- Holds a cheek of the arm's shoulder fork on the end of its shaft, and closes that end to rain.
- Datum: the floor of a round recess in the cheek's outside, 36.4 mm across and 3 mm deep.
- A hexagonal hole, 30 mm across flats, opens in that floor. The shaft's end lies in it, 0.3 mm below the datum.
- The shaft is hollow, with an M20 × 1 internal thread 7.5 mm deep.
- A cable enters the shaft through a 7 mm cross hole centred 11 mm below the datum. Keep clear of it.
- The drive torque passes through the hexagon. The cap sees only axial load.
- Outdoors, with splashes and grit; must come off for service.
- 40 a year, two on each arm.

The cap is a short screw with a broad head, turned from 303 stainless because it faces the weather unpainted.

The hexagon's corners lie 34.6 mm across. A 36 mm head covers them all and still drops into the 36.4 mm recess. Because the shaft ends 0.3 mm low, the head bears on the cheek and not on the shaft, and so really clamps it.

The threaded stem is 6.5 mm long. The cable's cross hole begins 7.5 mm down, which leaves 1 mm. A relief under the head lets the thread run out, so the head seats flat. Rain would still creep under the bare head and along a dry thread, so the cap goes in with a sealing threadlocker, of a grade that the spanner can undo. It also keeps the cap from working loose.

The head is 3.5 mm thick with a 1 mm raised centre. A hexagon head would stick out further, so two 3.2 mm holes, 12 mm apart and 4 mm deep, take a pin spanner.

The model, in build123d:

```python
"""Large axle cap."""

from math import cos, hypot, radians, sin
from types import SimpleNamespace
from build123d import *

LEAD = 0.5  # lead-in chamfer
LARGE = SimpleNamespace(
    centres=65, drum=74, channel=58, motor_end=74, cap_end=74, pad=96, cover=70, cover_circle=63, cover_screw=5, axle_cap=36,
    module=2.5, teeth=40, face=24, thread=56, room=54,  # worm set 40:1
    bearing=(40, 68, 19, 14.5), seal=52, hub=43, hub_face=28, collar=47,  # taper roller bearing 32008
    hexagon=30, hexagon_fit=0.02, cap_thread=20,  # before plating; the cheeks are pressed onto their hexagons
    flange=78, web=8, wheel_circle=31, wheel_screw=6, wheel_dowel=8, dowel_long=20, shim=50, ring=68, reader_circle=38.5,
    bus=5, window=11, coil=18,  # the bus cable, and the window through which it leaves the shaft for its coil
)
AXLE_CAP_THICK = 3.5
AXLE_CAP_THREAD = 6.5
SPANNER_HOLE, SPANNER_DEEP = 3.2, 4
DOWN = (Align.CENTER, Align.CENTER, Align.MAX)
CUT = Mode.SUBTRACT


def polar(r, angle):
    return r * cos(radians(angle)), r * sin(radians(angle))


def ring_of(r, count=8, first=22.5):
    return [polar(r, first + 360 * k / count) for k in range(count)]


def level(z, way=1):
    """A plane at height z that looks up, or down for way = -1; points on it keep their x."""
    return Plane((0, 0, z), x_dir=(1, 0, 0), z_dir=(0, 0, way))


def chamfered(profile):
    """The corners of a profile; a third number breaks that corner by so much."""
    points = []
    for before, corner, after in zip(profile[-1:] + profile, profile, profile[1:] + profile[:1]):
        if len(corner) == 2:
            points.append(corner)
            continue
        for other in (before, after):
            share = corner[2] / hypot(other[0] - corner[0], other[1] - corner[1])
            points.append((corner[0] + (other[0] - corner[0]) * share, corner[1] + (other[1] - corner[1]) * share))
    return points


def turned(profile, mode=Mode.ADD):
    """Revolves a profile of (radius, height) about Z."""
    with BuildSketch(Plane.XZ) as section:
        Polygon(*chamfered(profile), align=None)
    revolve(section.sketch, Axis.Z, mode=mode)


def holes(plane, points, d, depth, lead=0):
    with Locations(plane), Locations(*points):
        Cylinder(d / 2, depth, align=DOWN, mode=CUT)
        if lead:
            Cone(d / 2 - lead, d / 2 + lead, 2 * lead, align=DOWN, mode=CUT)


def axle_cap_profile(box):
    thread, head = box.cap_thread / 2, box.axle_cap / 2
    return [(0, -AXLE_CAP_THREAD), (thread, -AXLE_CAP_THREAD, LEAD), (thread, -1.5), (thread - 0.8, -1.5), (thread - 0.8, 0), (head, 0), (head, AXLE_CAP_THICK, LEAD), (head - 5, AXLE_CAP_THICK), (head - 5, AXLE_CAP_THICK + 1, LEAD), (0, AXLE_CAP_THICK + 1)]


def spanner_holes(box):
    return ring_of(box.cap_thread / 2 - 4, 2, 0)


box = LARGE

with BuildPart() as part:
    turned(axle_cap_profile(box))
    holes(level(AXLE_CAP_THICK + 1), spanner_holes(box), SPANNER_HOLE, SPANNER_DEEP)

result = part.part
```
